- Supports the piercing and trimming inserts of a stamping die between die plate and lower shoe; 12 a year.
- x from strip centre, y from the shoe's entry end; slashes separate positions. The next module starts at y 280.5; pillar collars reach in to x ±137.
- Cutting: 120 N/mm. A 92×46 trim insert at (0,73) takes 33.5 kN over an 84×38 shoe opening.
- Slugs: H-shaped, 79×32, legs 2, web 3.5, at (0,73); 3×18 at (±43,126.25); 3 mm round at (±43,37.5). Pilot drains: (±42.5,73/108.5/179.5/250.5).
- From above: M8 (±104,18/266), (±100,78/143), (−100,207), (100,190), (0,18/125/266); M4 ending here (±42.5,197.25/232.75).
- From below: M5 (0,61/85), (±22,197.25/232.75), heads above the shoe's face.
- Passing through: 10 mm dowels (±100,99), (−100,184), (100,169); 20 mm pins (±100,45), (−100,239), (100,219); 10 mm lifter heads (±52,24/55/78/106/148/179.5/215/250.5).
- It closes an air groove in the shoe, 5 mm wide, by (−28,12.5), (−70,12.5), (−70,266) and (−12,266).

Inserts need a hard, flat seat, and slugs, pins and lifters must pass without touching. So this is a D2 plate, 250 × 274.5 × 20 mm, milled, drilled, hardened and ground, with wire-cut windows for the H-shaped and slot slugs. The ground underside also closes the air groove.

- **Slug openings:** 1.5 mm a side larger than the trim and slot punches, and 5 mm for round slugs, so scrap falls freely. The windows' corners, 0.3 mm in the H and 1 mm in the slots, are too tight to mill through 20 mm, so they are wire-cut after hardening, from start holes drilled before it.
- **Thickness:** the H-shaped opening leaves two tongues, 72 mm wide, over the gap in the shoe. Each carries about (75 + 2 × 14.25) × 120 = 12.4 kN. If all of it acted at the cut edge, 17.25 mm from the root, the stress would be 12,400 × 17.25 / (72 × 20² / 6) = 45 N/mm².
- **Dowel holes:** 10.5 mm. Die plate and shoe do the locating, so movement in hardening does no harm.
- **Insert screws:** counterbores 5.5 mm deep hide the M5 heads.
- **M4 threads:** cut before hardening.
- **Moving parts:** 22 mm holes for the pins, 10.5 mm for the lifters.

CAD program (CadQuery, mm):

```python
"""Entry die backing."""

import cadquery as cq

PITCH, FIRST_Y, PILOT_X = 35.5, 37.5, 43
COVER_L = 75
BLANK_W = 32
TRIM_LEG = 2
SLOT = (3, 18)


def row(n):
    """y of pilot row n; the covers lie between the rows, at n + 0.5."""
    return FIRST_Y + n * PITCH


def pairs(x, ys):
    return [(side * x, y) for y in ys for side in (-1, 1)]


def on(module, points):
    return [(x, y) for x, y in points if module[0] < y < module[1]]


PLATE_W = 250
EDGE = 1
SEAM_Y, SEAM_GAP = 280, 1  # the plates' ends are left as hardened, so the modules stand 1 mm apart
ENTRY_SIDE = (5, SEAM_Y - SEAM_GAP / 2)  # the module, from y to y
DIE_BACK_T = 20
SCREW = {5: (0.8, 5.5, 9.5, 5.5), 8: (1.25, 9, 14, 9)}
SIDE_X, CORNER_X = 100, 104
SUB_GUIDES = pairs(SIDE_X, (45, 320, 485, 642)) + [(-SIDE_X, 239), (SIDE_X, 219)]
PIN_ROOM = 22
CORNER_SCREWS = pairs(CORNER_X, (18, 266, 294, 668))
SIDE_SCREWS = CORNER_SCREWS + pairs(SIDE_X, (78, 143, 353, 402, 453, 537, 610)) + [(-SIDE_X, 207), (SIDE_X, 190)]
DIE_SCREWS = SIDE_SCREWS + [(0, y) for y in (18, 125, 266, 294)]
DOWEL_D, DOWELS = 10, pairs(SIDE_X, (99, 374, 590)) + [(-SIDE_X, 184), (SIDE_X, 169)]
HOLE_PUNCHES = pairs(PILOT_X, [row(0)])
TRIM_AT = (0, row(1))
SLOTS = pairs(PILOT_X, [row(2.5)])
PILOTS = pairs(PILOT_X, [row(n) for n in (1, 2, 4, 6, 8, 10, 12, 14, 16)])
FLAT_STATIONS = [(0, row(4.5)), (0, row(5.5))]
INSERT_TAPS, TRIM_TAPS = pairs(22, [0]), [(0, -12), (0, 12)]
INSERT_SCREWS = [(x, at[1] + y) for places, taps in ((FLAT_STATIONS, INSERT_TAPS), ([TRIM_AT], TRIM_TAPS))
                 for at in places for x, y in taps]
TIE_SCREWS = pairs(42.5, [y for _, y in FLAT_STATIONS])
SLUG_D, SLUG_ROOM = 5, 1.5
PILOT_DROPS = pairs(PILOT_X - 0.5, [y for _, y in PILOTS[::2]])
LIFTERS = pairs(52, [24, 55, 78, 106, 148, *map(row, range(4, 7)), 289, *map(row, range(8, 18)), 661])
LIFTER_ROOM = 10.5


def holes(points, d, depth):
    return cq.Workplane("XY").pushPoints(points).circle(d / 2).extrude(depth)


def trim_outline(at=(0, 0), grow=0):
    """The H that is cut between two covers; its legs stop short, and leave the ties."""
    inner, outer = COVER_L / 2 - grow, COVER_L / 2 + TRIM_LEG + grow
    web, leg = (PITCH - BLANK_W) / 2 + grow, BLANK_W / 2 + grow
    half = [(inner, -web), (inner, -leg), (outer, -leg), (outer, leg), (inner, leg), (inner, web)]
    return [(at[0] + side * x, at[1] + side * y) for side in (1, -1) for x, y in half]


def slab(width, ends, t):
    """A plate with all its edges chamfered."""
    block = (
        cq.Workplane("XY", origin=(0, sum(ends) / 2, 0))
        .box(width, ends[1] - ends[0], t, centered=(True, True, False))
        .edges("#Z")
        .chamfer(EDGE)
    )
    corners = cq.Workplane("XY").pushPoints(pairs(width / 2, ends)).polygon(4, 2 * EDGE).extrude(t)
    return block.cut(corners)


module = ENTRY_SIDE

t = DIE_BACK_T
_, clear, sink_d, sink = SCREW[5]

trim_window = (
    cq.Workplane("XY")
    .polyline(trim_outline(TRIM_AT, SLUG_ROOM))
    .close()
    .extrude(t)
    .edges("|Z")
    .fillet(0.3)
)
slot_windows = (
    cq.Workplane("XY")
    .pushPoints(SLOTS)
    .rect(SLOT[0] + 2 * SLUG_ROOM, SLOT[1] + 2 * SLUG_ROOM)
    .extrude(t)
    .edges("|Z")
    .fillet(1)
)

result = (
    slab(PLATE_W, module, t)
    .cut(trim_window)
    .cut(slot_windows)
    .cut(holes(on(module, SUB_GUIDES), PIN_ROOM, t))
    .cut(holes(on(module, DOWELS), DOWEL_D + 0.5, t))
    .cut(holes(on(module, DIE_SCREWS), SCREW[8][1], t))
    .cut(holes(on(module, LIFTERS), LIFTER_ROOM, t))
    .cut(holes(on(module, HOLE_PUNCHES + PILOT_DROPS), SLUG_D, t))
    .cut(holes(on(module, TIE_SCREWS), 4, t))
    .cut(holes(on(module, INSERT_SCREWS), clear, t))
    .cut(holes(on(module, INSERT_SCREWS), sink_d, sink))
)
```
